This corner piece turns a robot's forearm square to its elbow axis. Both axes lie in one plane, and their crossing is the datum.

On the elbow axis, 58 mm away, the joint's Ø65.96 spigot enters 11 mm and seats on its end; ten radial M3 screws hold it, and a Ø3 dowel stands 30 mm off-axis on the side away from the forearm. On the forearm axis, 59 mm away, a tube with a Ø51.96 spigot, 9.7 long, seats with its collar against the mouth; it has eight radial M3 screws and a Ø2 dowel 23.5 mm off-axis, on the side away from the joint. Screws start half a pitch from the dowels, at mid-socket, under rubber bands 2.2 and 2.1 mm thick, as wide as the sockets are deep, on seats of Ø73.2 and Ø59.2. The neighbours are Ø76 and Ø61.2 outside. A 7 mm wide cable band runs through. The worst moment is 72 N m. Build 500 a year.

A curved hollow between two sockets can't be bored, so this is a gravity die casting in A356 round a sand core. The core also lets the passage swell: its radius is 26 mm at the elbow end, 30 in the bend and 20 at the forearm end. The narrow ends leave ledges behind the sockets for the spigot's seat and the dowel holes, while the bend itself is down to just under 7 mm of wall.

Outside, the radius runs from 37.6 to 30.6 mm, so both ends come within 0.4 mm of their neighbours. The sockets are then bored to Ø66 × 11 and Ø52 × 10.

The weakest place is the forearm socket's ring, 3.6 mm thick under the band. Its section modulus is 8.2 cm³, and the eight countersunk holes take about a fifth of that, so 72 N m gives some 11 MPa. The dowel holes have 0.2 mm of play; they set the angle and leave centring to the bores.

The part in FreeCAD (millimetres):

```python
"""Elbow bend. The origin lies in the mouth of the elbow joint's socket, z out of it; the axes cross at z = -58, and the forearm leaves toward -x."""

import math
import FreeCAD as App
import Part
from FreeCAD import Vector

BAND_THICK = 1.4  # from a joint's outside radius down to the rubber band's seat; the bend's own skin is 0.4 lower
SINK = 0.3  # radial screw heads lie this far under the band's seat
DOWEL_PLAY = 0.2  # a dowel is tight in the spigot and only clocks the socket
DOWEL_ROOM = 0.8  # under a dowel's or pin's end
CLEAR = {2: 2.4, 2.5: 2.9, 3: 3.4, 4: 4.5, 5: 5.5, 6: 6.6}
SUNK_HEAD = 2.24  # ISO 10642, times the thread


class Size:
    """One size of joint. Its frame: z along the axis from the output to the cap, x along the branch."""

    def __init__(self, radius, band, socket, hollow, radial, dowel):
        self.band = band
        # socket and spigot under the band
        self.socket = socket
        self.radial = radial  # count, thread, length
        self.dowel = dowel  # diameter, length
        self.seat = radius - BAND_THICK
        self.dowel_radius = (socket + hollow) / 4


ELBOW = Size(radius=38, band=11, socket=66, hollow=54, radial=(10, 3, 8), dowel=(3, 8))
WRIST = Size(radius=31, band=10, socket=52, hollow=42, radial=(8, 3, 8), dowel=(2, 6))
BEND_DROP, BEND_REACH = 58, 59  # the elbow bend's mouths, from where their axes cross
BEND_OUTSIDE = (37.6, 37.8, 37.4, 36.2, 34.3, 32.2, 30.6)  # radii, every 15 degrees
BEND_INSIDE = (26, 28.5, 30, 29.5, 27.5, 24, 20)


def polar(radius, degrees):
    return radius * math.cos(math.radians(degrees)), radius * math.sin(math.radians(degrees))


def turned(corners):
    """A round piece about z, from half its section as (radius, z)."""
    points = [Vector(r, 0, z) for r, z in corners]
    face = Part.Face(Part.makePolygon(points + points[:1]))
    return face.revolve(Vector(0, 0, 0), Vector(0, 0, 1), 360)


def drill(at, along, corners):
    """A turned cutter, set with its mouth at a point and its axis along a direction."""
    tool = turned(corners)
    tool.Placement = App.Placement(at, App.Rotation(Vector(0, 0, 1), along))
    return tool


def radial_angles(j):
    return [(k + 0.5) * 360 / j.radial[0] for k in range(j.radial[0])]


def dowel_hole(j):
    r = (j.dowel[0] + DOWEL_PLAY) / 2
    depth = j.dowel[1] / 2 + DOWEL_ROOM
    return drill(Vector(j.dowel_radius, 0, -j.band), Vector(0, 0, -1),
                 [(0, -0.5), (r, -0.5), (r, depth), (0, depth + 0.6 * r)])


def socket_holes(j):
    thread = j.radial[1]
    wall = j.seat - j.socket / 2
    r = CLEAR[thread] / 2
    mouth = round(SUNK_HEAD * thread + 2 * SINK, 2) / 2
    corners = [(0, -0.5), (mouth + 0.5, -0.5), (r, mouth - r), (r, wall + 1), (0, wall + 1 + 0.6 * r)]
    holes = [drill(Vector(*polar(j.seat, a), -j.band / 2), Vector(*polar(-1, a), 0), corners)
             for a in radial_angles(j)]
    return holes + [dowel_hole(j)]


def socket_bore(j):
    """The socket's bore with its lead-in."""
    r = j.socket / 2
    return turned([(0, -j.band), (r, -j.band), (r, -0.4), (r + 0.4, 0), (r + 0.4, 1), (0, 1)])


BEND_END = App.Placement(Vector(-BEND_REACH, 0, -BEND_DROP), App.Rotation(Vector(1, 0, -1), 180))


def at_bend_end(shape):
    return shape.transformed(BEND_END.toMatrix())


def bend_station(degrees):
    """A plane across the elbow bend, so many degrees round from the elbow joint's end."""
    cos, sin = polar(1, degrees)
    return App.Placement(Vector((WRIST.band - BEND_REACH) * (1 - cos), 0, -ELBOW.band + (ELBOW.band - BEND_DROP) * sin),
                         App.Rotation(Vector(0, 1, 0), 180 + degrees))


def bend_body(radii):
    """A body through the bend's sections."""
    sections = []
    for k, radius in enumerate(radii):
        wire = Part.Wire(Part.makeCircle(radius))
        wire.Placement = bend_station(90 * k / (len(radii) - 1))
        sections.append(wire)
    return Part.makeLoft(sections, True, False, False, 8)


def make_elbow_bend():
    # the band's seats run on straight to both mouths
    elbow_neck = Part.makeCylinder(ELBOW.seat, ELBOW.band, Vector(0, 0, -ELBOW.band))
    wrist_neck = Part.makeCylinder(WRIST.seat, WRIST.band, Vector(-BEND_REACH, 0, -BEND_DROP), Vector(1, 0, 0))
    bend = bend_body(BEND_OUTSIDE).fuse(elbow_neck).fuse(wrist_neck)
    bend = bend.cut(socket_bore(ELBOW)).cut(at_bend_end(socket_bore(WRIST)))
    bend = bend.cut(bend_body(BEND_INSIDE))
    for hole in socket_holes(ELBOW) + [at_bend_end(h) for h in socket_holes(WRIST)]:
        bend = bend.cut(hole)
    return bend


result = make_elbow_bend()
Part.show(result)
```
